This part closes a motor's rear, carries the rear bearing and seats the encoder. z runs backward from the motor's mounting face, x sideways, y up; angles start at x.
- Frame: bore 120.4, end face at z 84, M5 threads at x 38.4, y 59.6 and every 90° on.
- The stator ends at z 70 and needs a rear stop.
- A wiring ring, radius 38.5 to 55, has wire ends up to z 83.6. Leads start at radius 52, at 60°, 90° and 120°, and leave upward at z 76.2.
- A steel bearing cup, 51.06 outside, is pressed in from z 75 to 92.2. It brings 260 N.
- Encoder: seat at z 95, pilot 35.9, M3 screws at radius 30.5, at 90°, 210° and 330°. A 24 mm hub passes through.
- Cover: bore 78.4, face at z 95, M4 screws at radius 48, at 45° and every 90° on.
- Coolant outside, IP67. 20,000 a year.

At this volume the shape is die-cast in A380 with walls of about 3 mm and six ribs round the bearing hub. The fits are turned from both sides.

The front spigot is 120.33 mm, for 0.07 mm of play in the frame. It reaches z 70.3, so the stator can creep only 0.3 mm. Its upper side is cut away 66 mm wide, since the outer leads start at x ±26. The cut stops at z 79.8, ahead of the O-ring groove that begins at z 81.

Both spigots have grooves 1.2 mm deep for 1.5 mm cord, a squeeze of 20 %. The M4 holes lie outside the cover's ring, so a through hole would let coolant into the motor. They are blind and keep a floor of 1.16 mm, the thinnest place. The encoder's holes lie inside the ring and may run through.

The cup's bore is 51 mm, a 0.06 mm press. A 36 mm hole centres the encoder and passes its hub.

The part in CadQuery (millimetres):

```python
"""Rear bracket."""

import math
import cadquery as cq

SQUARE, CORNER_D, FLANGE_T = 130, 165, 11.5
BARREL_R, FLAT_X, RIB_X = 63.6, 27.6, (33.7, 43.1)
FRAME_END = 84
BRACKET_RIM = 90
BRACKET_END = 95
FRAME_DRAFT = 0.6
STOCK = 0.5  # left on the castings where they are machined
BOLT_AT = (sum(RIB_X) / 2, 59.6)
LUG_R = 48
LUG_DEPTH = 7.2
COVER_FLANGE_R = 46
REAR_BEARING = (20, 28.6, 47, 14)
REAR_BEARING_Z = 75
WAVE_H, LINER_D, LINER_FLOOR, REAR_HOLE_D = 2.2, 51, 1, 36
SPIGOT_D, SPIGOT_PLAY, SPIGOT_RING_Z, SPIGOT_NOTCH = 120.4, 0.07, 82, (33, 79.8)  # the bracket in the frame; the notch's half width and floor
MOUTH_D, MOUTH_Z, MOUTH_RING_Z = 78.4, 99.5, 97.3  # the bracket in the cover
RING_GROOVE = (1.2, 2)
SHEET_T = 0.5
SHEETS = 88
STACK_Z = 26
STACK = SHEETS * SHEET_T
STACK_END = STACK_Z + STACK
SPIGOT_Z = STACK_END + 0.3  # the bracket's spigot is the stator's rear stop
ENCODER_R = 35
POST_R = 30.5
POST_ANGLES = (90, 210, 330)
ENCODER_BOSS_Z = 88


def slope(length, degrees):
    return length * math.tan(math.radians(degrees))


def polar(radius, degrees):
    return radius * math.cos(math.radians(degrees)), radius * math.sin(math.radians(degrees))


def turned_by(point, degrees):
    return polar(math.hypot(*point), math.degrees(math.atan2(point[1], point[0])) + degrees)


def around(at, a, b):
    x, y = at
    return [(x - a / 2, y - b / 2), (x + a / 2, y - b / 2), (x + a / 2, y + b / 2), (x - a / 2, y + b / 2)]


def facing(z, way):
    """The workplane at z, looking up (1) or down (-1)."""
    return cq.Workplane(cq.Plane((0, 0, z), (1, 0, 0), (0, 0, way)))


def rounds(start, end, spots, d, draft=0):
    """Bosses, pins or holes along z; with draft they narrow from start to end."""
    way = 1 if end > start else -1
    return facing(start, way).pushPoints([(x, way * y) for x, y in spots]).circle(d / 2).extrude(abs(end - start), taper=draft)


def turn(points):
    """Revolves a profile of (radius, z) or (radius, z, corner radius) about z."""
    wire = cq.Wire.makePolygon([cq.Vector(p[0], 0, p[1]) for p in points], close=True)
    for x, z, *radius in points:
        if radius:
            spot = cq.Vector(x, 0, z)
            corner = min(wire.Vertices(), key=lambda v: (v.Center() - spot).Length)
            wire = wire.fillet2D(radius[0], [corner])
    return cq.Workplane("XZ").add(wire).toPending().revolve(360, (0, 0, 0), (0, 1, 0))


def tapped(start, spot, d, pitch, depth):
    """A blind thread: the major diameter to depth, then the core hole, 1.5 pitches on, with the drill's point."""
    core, end = (d - pitch) / 2, depth + 1.5 * pitch + 0.1
    profile = [(0, 0), (d / 2, 0), (d / 2, depth), (core, depth), (core, end), (0, end + slope(core, 31))]
    return turn([(r, start - z) for r, z in profile]).translate((*spot, 0))


MIDDLE = [(0, 0)]
BOLTS = [turned_by(BOLT_AT, 90 * k) for k in range(4)]
LUGS = [polar(LUG_R, 45 + 90 * k) for k in range(4)]
ENCODER_POSTS = [polar(POST_R, a) for a in POST_ANGLES]
LINER_END = REAR_BEARING_Z + REAR_BEARING[3] + WAVE_H + LINER_FLOOR


def barrel_section(z):
    """The frame across its barrel: four flats, eight bolt ribs with a groove beside each, and the corner reliefs."""
    side, inset = SQUARE / 2 - slope(z, FRAME_DRAFT), slope(z - FLANGE_T, FRAME_DRAFT)
    near, far = RIB_X
    half = FLAT_X - inset
    rib = [(near, 45), (far - 4.6, 45), (far, side - 5.5), (far, side), (near, side)]  # the necks are thinned for the die
    other_rib = [(-x, y) for x, y in rib]
    flat = [(10 - half, 45), (half - 10, 45), (half, side - 2), (half, side), (-half, side), (-half, side - 2)]
    base = cq.Workplane("XY", origin=(0, 0, z - 1))
    section = base.circle(BARREL_R - inset).extrude(1)
    for k in range(4):
        for part in (flat, rib, other_rib):
            pad = cq.Workplane("XY", origin=(0, 0, z - 1)).polyline(part).close().extrude(1)
            section = section.union(pad.rotate((0, 0, 0), (0, 0, 1), 90 * k))
    wire = section.faces(">Z").val().outerWire()
    return wire.fillet2D(0.9, wire.Vertices())


def bracket_profiles():
    """Radius and z of what is turned on the bracket: the frame's spigot, the liner's bore, the cover's spigot, the encoder's seat."""
    spigot, liner, mouth, hole, far = (SPIGOT_D - SPIGOT_PLAY) / 2, LINER_D / 2, MOUTH_D / 2 - 0.02, REAR_HOLE_D / 2, CORNER_D / 2 - 4
    return ([(spigot - 0.7, SPIGOT_Z), (spigot, SPIGOT_Z + 1.7), (spigot, FRAME_END, 0.5), (far, FRAME_END)],
            [(liner + 0.6, REAR_BEARING_Z), (liner, REAR_BEARING_Z + 1), (liner, LINER_END, 0.5), (hole, LINER_END), (hole, BRACKET_END + 1)],
            [(mouth - 0.4, MOUTH_Z), (mouth, MOUTH_Z - 0.4), (mouth, BRACKET_END, 0.5), (LUG_R + 8, BRACKET_END)],
            [(ENCODER_R + 1, MOUTH_Z), (ENCODER_R + 1, BRACKET_END, 0.5), (hole - 1, BRACKET_END)])


machined = True

front, back, spigot_r, low, top = FRAME_END - STOCK, BRACKET_END + STOCK, SPIGOT_D / 2, SPIGOT_Z - 1, MOUTH_Z + STOCK
bracket = (
    facing(front, 1).add(barrel_section(front)).toPending().extrude(BRACKET_RIM - front, taper=2)
    .union(rounds(BRACKET_RIM, back, MIDDLE, 2 * COVER_FLANGE_R, 3))
    .union(rounds(BRACKET_RIM, back, LUGS, 11.5, 3))
    .union(turn([(0, back), (39.8, back), (39.5, top), (0, top)]))  # spigot for the cover
    .union(turn([(0, front), (spigot_r + 0.7, front), (spigot_r + 0.4, SPIGOT_Z - STOCK), (0, SPIGOT_Z - STOCK)]))  # spigot for the frame
    .cut(turn([(0, low), (57.5, low), (56.5, 87, 1.5), (42.7, 87, 1), (42.3, 92, 1.5), (0, 92)]))
    .cut(facing(low, 1).center(0, 55).rect(2 * SPIGOT_NOTCH[0], 30).extrude(SPIGOT_NOTCH[1] - low, taper=3))  # the phase leads leave here
    .union(turn([(0, 93), (30.2, 93), (29.5, REAR_BEARING_Z), (0, REAR_BEARING_Z)]))  # bearing hub
    .cut(turn([(0, low), (25.3, low), (24.5, LINER_END - STOCK, 0.8), (17.6, LINER_END - STOCK), (17.3, back), (35.2, back), (35.6, top), (0, top)]))
    .union(facing(93, -1).polarArray(36, 0, 360, 6).rect(16, 3.6).extrude(7, taper=4))  # ribs
    .union(rounds(92.5, 84.5, LUGS, 9.5, 4))
    .union(rounds(93, ENCODER_BOSS_Z, ENCODER_POSTS, 7.4, 4))
    .cut(rounds(BRACKET_RIM, front, BOLTS, 5.1, 4))
    .cut(rounds(back, back - 7, LUGS, 3.1, 3.5))
)
if machined:
    spigot, liner, mouth, seat = bracket_profiles()
    bracket = bracket.cut(turn([(0, low), (spigot[-1][0], low), *spigot[::-1], (50, SPIGOT_Z), (50, REAR_BEARING_Z), *liner, (0, liner[-1][1])]))
    bracket = bracket.cut(turn([(0, top), (mouth[-1][0], top), *mouth[::-1], *seat, (0, BRACKET_END)]))
    for d, z in ((SPIGOT_D, SPIGOT_RING_Z), (MOUTH_D, MOUTH_RING_Z)):
        bracket = bracket.cut(turn(around((d / 2, z), 2 * RING_GROOVE[0], RING_GROOVE[1])))
    bracket = bracket.cut(rounds(BRACKET_RIM, front, BOLTS, 5.5))
    for lug in LUGS:
        bracket = bracket.cut(tapped(BRACKET_END, lug, 4, 0.7, LUG_DEPTH))
    bracket = bracket.cut(rounds(BRACKET_END, ENCODER_BOSS_Z - 1, ENCODER_POSTS, 3))

result = bracket
```
